A pool cleaner blows its pump water up through a well in its top cover. This part closes the well, passes the jet and anchors the carrying handle. Heights are from the well's floor.

- Well: 99 mm across. Its floor is 3 mm thick with an 83.6 mm hole, and may be notched or drilled to suit.
- Pump nozzle below: 55 mm bore, 59.6 mm outside, top at +3.2 mm. It must stay shut in, but not clamped.
- Handle: a 5 mm steel bail whose ends turn inward to a radius of 33.5 mm, on an axis at +2.5 mm. It swings by hand and stays as set, by a rubber ring on each end, 9 mm across and 3 mm wide.
- Lift: 150 N through the bail.
- The jet should leave without swirl.
- It comes off for service, but never without a tool.
- Sun and chlorinated water; 5,000 a year.

The cap has to carry 150 N and still come off for service, so I use a twist lock. Four lugs, 12 mm wide and 3 mm thick, turn in under the well's floor. If only two carry, each bends under 75 N at 2 mm: 150 / 18 = 8 MPa.

Two ears stand on the floor, and a screw through one stops the cap from turning back. Ten scallops, 2 mm deep, give fingers a hold.

The bail's ends lie in two slots open downward. The well's floor runs under the bail's bends and keeps it from dropping out, so it needs no fastener. Ribs about 8.3 mm apart squeeze each 9 mm ring for friction.

A throat of 55 mm continues the nozzle and ends 0.8 mm above it. Three vanes, 9 mm deep, straighten the jet.

It is injection moulded in ASA, which stands sunlight. The core forms the throat, the slots and the undersides of the ears.

CAD program (CadQuery, mm):

```python
"""Outlet cap. z points up; the well's floor, from which the brief counts its heights, lies at z = 184 (WELL_Z)."""

import math
import cadquery as cq

COVER_WALL = 3
WELL_Z = 184
CAP_R, CAP_TOP, CAP_SHOULDER, CAP_FACE_R, CAP_WALL, THROAT_R = 41, 215, 199, 31, 3.4, 27.5
SCALLOPS = 10
SCALLOP_R = 9
SCALLOP_DEPTH = 2
VANES, VANE_PITCH, VANE_T, VANE_H, TIE_X = 3, 14, 2.8, 9, 4
LUGS = 4
LUG_W = 12
LUG_OUT = 4
LUG_T = 3
LUG_PLAY = 0.25
LUG_RAMP = (3, 1.2)
CAP_EAR_W, CAP_EAR_T, CAP_EAR_R, CAP_SCREW_R, THROAT_Z = 10, 3, 48.4, 45.2, 188
BAIL_D = 5
BAIL_PLAY = 0.3
PIVOT_Z = WELL_Z + BAIL_D / 2
FRICTION_D, FRICTION_W, FRICTION_AT, FRICTION_SQUEEZE, CHEEK_T = 9, 3, 34.3, 0.35, 1.8  # a rubber ring on each end of the bail
SMALL = (2.9, 9.5)
CLEAR = {2.9: 3.4, 3.5: 4.2, 4.2: 5, 4: 4.5}
DRAFT = 0.6


def lean(height, angle=DRAFT):
    """How far a face at that angle runs out over a height."""
    return height * math.tan(math.radians(angle))


def corners(x, y):
    return [(i * x, j * y) for i in (-1, 1) for j in (-1, 1)]


def around(body, r, count, start=0):
    """Copies of a body, moved out by r along x and spread evenly about z."""
    copies = cq.Workplane("XY")
    for i in range(count):
        copies.add(body.translate((r, 0, 0)).rotate((0, 0, 0), (0, 0, 1), start + i * 360 / count))
    return copies


def turned(*profile):
    """A solid of revolution about z through (r, z) corners."""
    return cq.Workplane("XZ").polyline(profile).close().revolve(360, (0, 0, 0), (0, 1, 0))


def pin(d, z0, z1, draft=DRAFT):
    """A round boss or core pin, d across at z0, that narrows toward z1."""
    return turned((0, z0), (d / 2, z0), (d / 2 - lean(abs(z1 - z0), draft), z1), (0, z1))


def pad(w, h, r, z0, z1, draft=DRAFT):
    """A rounded rectangle, w by h at z0, that narrows toward z1."""
    inset = lean(abs(z1 - z0), draft)
    base = cq.Sketch().rect(w, h)
    end = cq.Sketch().rect(w - 2 * inset, h - 2 * inset)
    if r:
        base = base.vertices().fillet(r)
        end = end.vertices().fillet(r - inset)
    return (
        cq.Workplane("XY", origin=(0, 0, z0))
        .placeSketch(base, end.moved(cq.Location(cq.Vector(0, 0, z1 - z0))))
        .loft()
    )


CAP_BOTTOM = WELL_Z - COVER_WALL - LUG_PLAY - LUG_T
LUG_TURN = 180 / LUGS


def cap_dome(depth):
    """The cap's outside (depth 0), or what lies so deep inside it."""
    foot, side, face, top = CAP_R - depth + lean(CAP_SHOULDER - CAP_BOTTOM + depth, 1), CAP_R - depth, CAP_FACE_R + 0.1 * depth, CAP_TOP - depth
    return (
        cq.Workplane("XZ")
        .moveTo(0, top)
        .lineTo(0, CAP_BOTTOM - depth)
        .lineTo(foot, CAP_BOTTOM - depth)
        .lineTo(side, CAP_SHOULDER)
        .tangentArcPoint((face, top), relative=False)
        .close()
        .revolve(360, (0, 0, 0), (0, 1, 0))
    )


def bail_fork():
    """A slot in the cap's wall, in which one end of the bail turns, over the well's floor"""
    eye, depth = (BAIL_D + BAIL_PLAY) / 2, PIVOT_Z - CAP_BOTTOM + 1
    return (
        cq.Workplane("XZ")
        .workplane(offset=THROAT_R + 5)
        .moveTo(-eye, PIVOT_Z)
        .threePointArc((0, PIVOT_Z + eye), (eye, PIVOT_Z))
        .lineTo(eye + lean(depth, 3.5), PIVOT_Z - depth)
        .lineTo(-eye - lean(depth, 3.5), PIVOT_Z - depth)
        .close()
        .extrude(CAP_R - THROAT_R)
    )


def ear_windows():
    """The room under the cap's two ears"""
    return around(pad(14, CAP_EAR_W + 1, 0, WELL_Z, CAP_BOTTOM - 1, -3.5), CAP_EAR_R - 5, 2)


def vanes():
    """Vanes against swirl, and a tie at each side"""
    z0, z1 = CAP_TOP, CAP_TOP - VANE_H
    vane = pad(2 * CAP_R, VANE_T, 0, z0, z1, 1)
    tie = pad(VANE_T, 20, 0, z0, z1, 1)
    grid = tie.translate((TIE_X, VANE_PITCH + 10, 0))
    for i in range(VANES):
        grid = grid.union(vane.translate((0, (i - (VANES - 1) / 2) * VANE_PITCH, 0)))
    grid = grid.union(tie.translate((-TIE_X, -VANE_PITCH - 10, 0)))
    return grid.intersect(pin(2 * (THROAT_R + 1), z0, z1, 1))


def cap_lug():
    """A lug with a ramp on its leading side"""
    top, y = CAP_BOTTOM + LUG_T, LUG_RAMP[0] - LUG_W / 2
    ramp = (
        cq.Workplane("YZ")
        .polyline([(y, top), (y - 2 * LUG_RAMP[0], top - 2 * LUG_RAMP[1]), (y - 2 * LUG_RAMP[0], top + 1)])
        .close()
        .extrude(LUG_OUT, both=True)
    )
    return pad(LUG_OUT + 1.5, LUG_W, 1, CAP_BOTTOM, top).cut(ramp)


def make_outlet_cap():
    """Four lugs turn in under the well's floor and carry the robot; two ears stand on that floor, and a screw through one locks the cap."""
    slope = math.degrees(math.atan2(CAP_R - CAP_FACE_R, CAP_TOP - CAP_SHOULDER))
    flute = (
        cq.Workplane("XY")
        .cylinder(30, SCALLOP_R)
        .translate((SCALLOP_R + 2.6 - SCALLOP_DEPTH, 0, 0))
        .rotate((0, 0, 0), (0, 1, 0), -slope)
        .translate(((CAP_R + CAP_FACE_R) / 2, 0, (CAP_TOP + CAP_SHOULDER) / 2))
    )
    cap = cap_dome(0).cut(around(flute, 0, SCALLOPS, 180 / SCALLOPS))  # finger scallops
    cap = cap.cut(cap_dome(CAP_WALL))

    # two ribs beside each fork squeeze its friction ring
    cheek = pad(CHEEK_T, 2 * FRICTION_W + 1, 0, PIVOT_Z - FRICTION_D / 2 + 1, CAP_TOP, -0.5)
    room = cap_dome(CAP_WALL - 0.4)
    for x, y in corners((FRICTION_D + CHEEK_T) / 2 - FRICTION_SQUEEZE, FRICTION_AT + FRICTION_W):
        cap = cap.union(cheek.translate((x, y, 0)).intersect(room))

    cap = cap.union(pin(2 * (THROAT_R + 2.3), CAP_TOP - 1.5, THROAT_Z, 0.8))  # throat, which shuts the nozzle in
    cap = cap.cut(pin(2 * THROAT_R + 0.6, THROAT_Z - 0.1, CAP_TOP + 0.1, 0.8))
    cap = cap.union(vanes())
    cap = cap.union(around(cap_lug(), CAP_R + LUG_OUT / 2 - 0.75, LUGS, LUG_TURN))
    cap = cap.cut(ear_windows())

    # ears
    ear = pad(CAP_EAR_R - CAP_R + 2.5, CAP_EAR_W, 2, WELL_Z, WELL_Z + CAP_EAR_T, 1)
    cap = cap.union(around(ear, (CAP_R - 2.5 + CAP_EAR_R) / 2, 2))
    cap = cap.cut(around(pin(CLEAR[SMALL[0]] + 0.2, WELL_Z + CAP_EAR_T, WELL_Z), CAP_SCREW_R, 2))
    return cap.cut(around(bail_fork(), 0, 2))


result = make_outlet_cap()
```
